This is the see-through tub of a pipette-tip box, 500,000 a year, steamed at 121 °C. Datum: rim plane, centre; z up.

- Tray: its 119 x 84 mm flange lies on the rim and brings down 312 N. Two spring barbs, 20 mm wide, reach y = ±41.6 with their tops at z = -2.45. Their leaves hang to z = -6.5, and each carries a push bar, 22.6 mm wide, that lies over the rim at z = 0 and dips 0.57 mm when pinched. Fins under the flange reach x = ±57.85 and y = ±40.35. The flange has hollows 2.3 mm deep inside x = ±58.3 and y = ±40.8, free at x = ±14.6 and ±35.7 on the sides and at y = 0 and ±19 on the ends.
- Tips: points at z = -63, over 99 x 63 mm.
- Lid: two 6 mm wide forks, bore 3.3 mm, drop over an axis at y = 45.6, z = -4, centred on x = ±30. At 120° open, their heels need a stop 6.4 to 8.4 mm from the axis, 150° back from straight up.
- Base: corner pockets, floor z = -75.5, 2.5 mm deep, x = 43.5 to 58.3, y = 27.0 to 40.8. Its 15 mm wide barbs reach y = ±38.4 at z = -71.6. Its top, at z = -73, has a 5.9 mm hole at the centre, which clears a sprue's stub.

Translucent PP takes the steam and lets the tips show. I mould the tub with 1.2 mm walls, 118.6 x 83.6 mm at the rim, narrowing by 1° a side so that the cavity draws off past the floor.

Thin flat walls would bow under the tray's load, so each has an arched panel sunk 1.5 mm. Ribs above the panels rise 1.5 mm past the rim as pegs into the flange's hollows, which keep the walls from spreading.

A 21 x 2.1 mm window in each long wall takes the tray's barb with 0.25 mm of play above it. A groove near the floor takes the base's barb. Each needs a low side slide, so the panel between stays free of parting lines.

The hinge pins are 3 mm thick, each held between two cheeks 6.6 mm apart. A wall tying the cheeks is the stop for the lid's heel. Four corner feet stand 2.8 mm below the floor and fit the pockets.

The part in CadQuery (millimetres):

```python
"""Body."""

from math import cos, radians, sin, tan
import cadquery as cq

box_l, box_w, box_r, wall = 118.6, 83.6, 4, 1.2
rib_draft, step_slope = 0.5, 30
base_l = 135
clip_l = 15
clip_slope = 45
body_h, body_draft = 75.5, 1
foot_x, foot_y, foot_h, foot_r, foot_draft = 44, 27.5, 2.8, 1, 5
panel_sunk, arch_top, arch_r, arch_splay = 1.5, -10.5, 9, 2
side_arch, end_arch = (44.5, 5), (28, 3.5)  # half width at the shoulder, rise of the crown
side_ribs_x, end_ribs_y, tab_ribs_x = (-35.7, -14.6, 14.6, 35.7), (-19, 0, 19), (-6.4, 6.4)
flute_x, flute_w, flute_sunk = 49, 1.6, 0.4
body_rib, body_rib_out, rib_top, peg_h, peg_slope = 1.2, 1.5, -7, 1.5, 25
window_l, window_top, window_h, window_bead = 21, -2.2, 2.1, 0.7
notch_depth = 0.6
groove_z, groove_h, groove_depth, sprue_d = 0.4, 1.7, 0.9, 3.5
hinge_x, hinge_y, hinge_z, pivot_d, lid_swing = 30, 45.6, -4, 3, 120
hook_w = 6
heel_r, heel_angle, stop_l = 8.4, 30, 2
cheek, cheek_gap, cheek_drop = 1.6, hook_w + 0.6, 18
catch_l = 22.6
slit = 1
lid_h = 28
floor_z = foot_h - body_h  # underside of the body's floor, from the rim
panel_foot_y = box_w / 2 - panel_sunk + floor_z * tan(radians(body_draft))
hinge_gap = hinge_y - box_w / 2
DOWN = cq.Plane((0, 0, 0), (1, 0, 0), (0, 0, -1))
SIDES, ENDS = (0, 180), (90, 270)


def turned(part, turn):
    """The part turned about the box's upright axis."""
    return part.rotate((0, 0, 0), (0, 0, 1), turn)


def wall_plane(turn, inset, lean):
    """On a wall of the box, y up and z inward. turn: 0 is the front; lean: inward toward the top."""
    half = (box_w if turn in SIDES else box_l) / 2 - inset
    s, c, tilt = sin(radians(turn)), cos(radians(turn)), radians(lean)
    return cq.Plane(
        origin=(half * s, -half * c, 0),
        xDir=(-c, -s, 0),
        normal=(-s * cos(tilt), c * cos(tilt), -sin(tilt)),
    )


def bar(section, length):
    """A section drawn out along x; its corners are (y, z), or (y, z, radius) where they are round."""
    part = (
        cq.Workplane("YZ", origin=(-length / 2, 0, 0))
        .polyline([corner[:2] for corner in section])
        .close()
        .extrude(length)
    )
    for y, z, radius in (corner for corner in section if len(corner) == 3):
        part = part.edges(cq.selectors.NearestToPointSelector((0, y, z))).fillet(radius)
    return part


def fin(section, thick):
    """A section (y, z) as a plate across x, thickest at z = 0 and drafted up and down from there."""
    plate = (
        cq.Workplane("XY")
        .rect(thick, base_l)
        .extrude(lid_h + 2, taper=rib_draft)
        .mirror("XY", union=True)
    )
    return plate.intersect(bar(section, 2 * thick))


def polar(radius, angle):
    """(y, z) about the hinge's axis; the angle runs from straight up toward the back."""
    return radius * sin(radians(angle)), radius * cos(radians(angle))


def arch(half, rise, grow):
    """Outline of a sunk panel, open toward the floor."""
    shoulder, foot = arch_top - rise, -body_h - 5
    wide = half + (shoulder - foot) * tan(radians(arch_splay))
    outline = (
        cq.Workplane("XY")
        .moveTo(half, shoulder)
        .threePointArc((0, arch_top), (-half, shoulder))
        .lineTo(-wide, foot)
        .lineTo(wide, foot)
        .close()
    )
    rounded = outline.val().fillet2D(arch_r, outline.vertices(">Y").vals())
    return cq.Sketch().face(rounded.offset2D(0.3 + grow, "intersection")[0])


def body_shape(inset):
    """The tub with its panels and feet: the outside, or the room in it."""
    rim = cq.Sketch().rect(box_l - 2 * inset, box_w - 2 * inset).vertices().fillet(box_r - inset)
    tub = (
        cq.Workplane(DOWN)
        .placeSketch(rim)
        .extrude(body_h - inset, taper=body_draft)
        .faces("<Z")
        .edges()
        .fillet(foot_r - inset / 2)
    )
    for turn in SIDES + ENDS:
        panel = arch(*(side_arch if turn in SIDES else end_arch), 0.6 * inset)
        tub = tub.cut(
            cq.Workplane(wall_plane(turn, inset - 0.5, -body_draft))
            .placeSketch(panel)
            .extrude(panel_sunk + 0.5, taper=step_slope)
        )
    cross = (
        cq.Sketch()
        .rect(2 * (foot_x + inset), 2 * box_w)
        .rect(2 * box_l, 2 * (foot_y + inset))
        .clean()
    )
    tub = tub.cut(
        cq.Workplane("XY", origin=(0, 0, inset - body_h))
        .placeSketch(cross)
        .extrude(foot_h, taper=foot_draft)
    )
    for turn in SIDES:  # a flute stiffens each corner post
        flute_y = rib_top + inset / 2 - body_h / 2
        tub = tub.cut(
            cq.Workplane(wall_plane(turn, inset - 0.2, -body_draft))
            .pushPoints([(-flute_x, flute_y), (flute_x, flute_y)])
            .rect(flute_w + inset, body_h)
            .extrude(flute_sunk + 0.2, taper=40)
        )
    return tub


def wall_ribs(turn, places, top):
    """Ribs that stand on the ledge over a panel."""
    inner = (box_w if turn in SIDES else box_l) / 2 - wall - body_rib_out
    foot = arch_top - side_arch[1] - 2
    ribs = (
        cq.Workplane("XY", origin=(0, inner, foot))
        .pushPoints([(x, 2) for x in places])
        .rect(body_rib, 4)
        .extrude(top - foot, taper=rib_draft)
    )
    return turned(ribs, turn)


def hinge_pivot():
    """A pin between two round-backed cheeks, about the hinge's axis. The open lid's heel lies on the wall that ties them."""
    (in_y, in_z), (back, back_z) = (polar(r, heel_angle + lid_swing) for r in (heel_r - stop_l, heel_r))
    root, stop_z = -hinge_gap - panel_sunk - wall, back_z - 3
    outline = [(root, -hinge_z), (back + 0.1, -hinge_z, -hinge_z), (back, stop_z - 1, 2), (root, -cheek_drop)]
    stop = [(in_y - 0.4, in_z), (in_y, in_z), (back, back_z), (back - 0.05, stop_z), (in_y - 0.3, stop_z)]
    span = cheek_gap + cheek
    side = fin(outline, cheek)
    pin = cq.Workplane("YZ", origin=(-span / 2, 0, 0)).circle(pivot_d / 2).extrude(span)
    return (
        side.translate((-span / 2, 0, 0))
        .union(side.translate((span / 2, 0, 0)))
        .union(bar(stop, span))
        .union(pin)
    )


rim_ribs = [wall_ribs(turn, side_ribs_x if turn in SIDES else end_ribs_y, peg_h) for turn in SIDES + ENDS]
y, z, rise = panel_foot_y + 0.05, floor_z + groove_z, groove_depth * tan(radians(clip_slope))
groove = [(y, z - 0.05), (y - groove_depth, z + rise - 0.05), (y - groove_depth, z + rise + 0.3), (y, z + groove_h)]  # for the base's barb
backing = [(y, z), (y - wall - groove_depth, z), (y - wall - groove_depth + 0.05, z + groove_h), (y, z + groove_h + 2)]

room = body_shape(wall)
for turn in SIDES:
    room = room.cut(turned(bar(backing, clip_l + 3 * wall), turn))
for ribs in rim_ribs + [wall_ribs(turn, tab_ribs_x, rib_top) for turn in SIDES]:
    room = room.cut(ribs)

# the ribs' ends rise into the tray's flange, which ties the walls
flange = cq.Workplane("XY").rect(box_l - 2 * wall, box_w - 2 * wall).extrude(peg_h, taper=peg_slope)
pegs = [flange.intersect(ribs) for ribs in rim_ribs]

body = body_shape(0)
for x in (-hinge_x, hinge_x):
    body = body.union(hinge_pivot().translate((x, hinge_y, hinge_z)))
body = body.cut(room)
for peg in pegs:
    body = body.union(peg)
for turn in SIDES:
    # a bead over and under the catch's window
    body = body.union(
        cq.Workplane(wall_plane(turn, -0.4, -body_draft))
        .moveTo(0, window_top - window_h / 2)
        .rect(window_l, window_h + 2 * window_bead)
        .extrude(0.6)
    )
    body = body.cut(
        cq.Workplane(wall_plane(turn, -1, 0))
        .rect(catch_l + 2 * slit, 2 * notch_depth)
        .moveTo(0, window_top - window_h / 2)
        .rect(window_l, window_h)
        .extrude(wall + 1.5)
    )
for turn in SIDES:
    body = body.cut(turned(bar(groove, clip_l + slit), turn))
# the sprue's stub, cut level with the feet
body = body.union(
    cq.Workplane(DOWN).workplane(offset=-floor_z).circle(sprue_d / 2).extrude(foot_h, taper=1)
)

result = body
```
